Job: hold a small stepper motor square on a carriage plate, in line with a lead screw that moves a print head.

The screw's axis runs parallel to the plate, 33 mm off its face. The motor is a NEMA 17: 42 mm square, pilot 22 mm, four M3 threads on a 31 mm square. A 19 mm coupling starts 11 mm beyond the motor's front face. The plate is 8 mm thick and has two countersunk holes for M4 × 16 screws from its far side, 12 mm to either side of the axis and 4 mm beyond the motor's front face. A tray stands 70 mm off the plate.

The motor weighs 0.28 kg and gives 0.4 N m. The screw's thrust is taken elsewhere, but the carriage's starts and stops shake the motor with up to 20 N. Make 200 a year.

Alignment with the screw is what counts, so the mount is milled from 6061-T6 bar and its 22 mm pilot seat is bored. A bent bracket would leave the axis to the accuracy of its bend.

It is a plain block that stands on the plate, 44 mm wide to back the 42 mm motor and 55 mm high. That leaves 15 mm to the tray. Its 8 mm thickness ends 3 mm before the coupling and puts the plate's screws in the middle of the edge.

Four 3.4 mm holes on the 31 mm square take the motor's screws. The edge on the plate has two M4 threads, 9 mm deep, for the 8 mm that the screws reach through the plate. They are 24 mm apart, so the motor's 0.4 N m loads them with 17 N each. The carriage starts and stops across the screw's axis, so the 20 N shake acts 33 mm off the plate: 0.66 N m, or another 28 N each. The 44 N together is little beside the 2 kN or more with which a tightened M4 screw clamps.

The two outer corners are rounded to 4 mm.

The part in CadQuery (millimetres):

```python
"""Stepper mount, drawn at its place in the machine.

The plate's face is at x = -108 and the block stands out from it toward -x. The screw's axis runs along y
at x = -141, z = 38, and the motor's front face is at y = 318.
"""

import cadquery as cq

PITCH = {3: 0.5, 4: 0.7, 5: 0.8, 6: 1, 8: 1.25}
CLEAR = {3: 3.4, 4: 4.5, 5: 5.5, 6: 6.6, 8: 9}
CORE = {3: 2.5, 4: 3.3, 5: 4.2, 6: 5, 8: 6.8}
LEAD_IN = 0.4
PLATE_T = 8
PLATE_IN = -100
PLATE_OUT = PLATE_IN - PLATE_T
SLIDER_H = 13
ARM_T = 8
ARM_IN = PLATE_OUT - SLIDER_H
ARM_OUT = ARM_IN - ARM_T
NUT_BLOCK_W = 24
SCREW_X = ARM_OUT - NUT_BLOCK_W / 2
SCREW_Z = 38
STEPPER_Y, STEPPER_MOUNT, STEPPER_MOUNT_T, STEPPER_PILOT, STEPPER_HOLES, STEPPER_MOUNT_BOLT = 318, 44, 8, 22, 31, 12
BLOCK_CORNER = 4


def tap(part, points, d, depth):
    """A blind thread, and the core hole that runs on under it."""
    part = part.pushPoints(points).hole(d, depth)
    return part.pushPoints(points).hole(CORE[d], depth + round(3 * PITCH[d], 1))


def pillow(y, t, width):
    """A block that stands on the carriage plate, round the lead screw's axis."""
    x_min = SCREW_X - width / 2
    return (
        cq.Workplane("XY", origin=(x_min, y, SCREW_Z))
        .box(PLATE_OUT - x_min, t, width, centered=(False, False, True))
        .faces("<X")
        .edges("|Y")
        .fillet(BLOCK_CORNER)
    )


def make_stepper_mount():
    motor_face = cq.Workplane("XZ", origin=(SCREW_X, STEPPER_Y, SCREW_Z))
    plate_face = cq.Workplane("YZ", origin=(PLATE_OUT, STEPPER_Y + STEPPER_MOUNT_T / 2, SCREW_Z))
    mount = (
        pillow(STEPPER_Y, STEPPER_MOUNT_T, STEPPER_MOUNT)
        .copyWorkplane(motor_face)
        .cskHole(STEPPER_PILOT, STEPPER_PILOT + 2 * LEAD_IN, 90)  # NEMA 17
        .copyWorkplane(motor_face)
        .rarray(STEPPER_HOLES, STEPPER_HOLES, 2, 2)
        .hole(CLEAR[3])
        .copyWorkplane(plate_face)
    )
    return tap(mount, [(0, side * STEPPER_MOUNT_BOLT) for side in (-1, 1)], 4, 9)


result = make_stepper_mount()
```
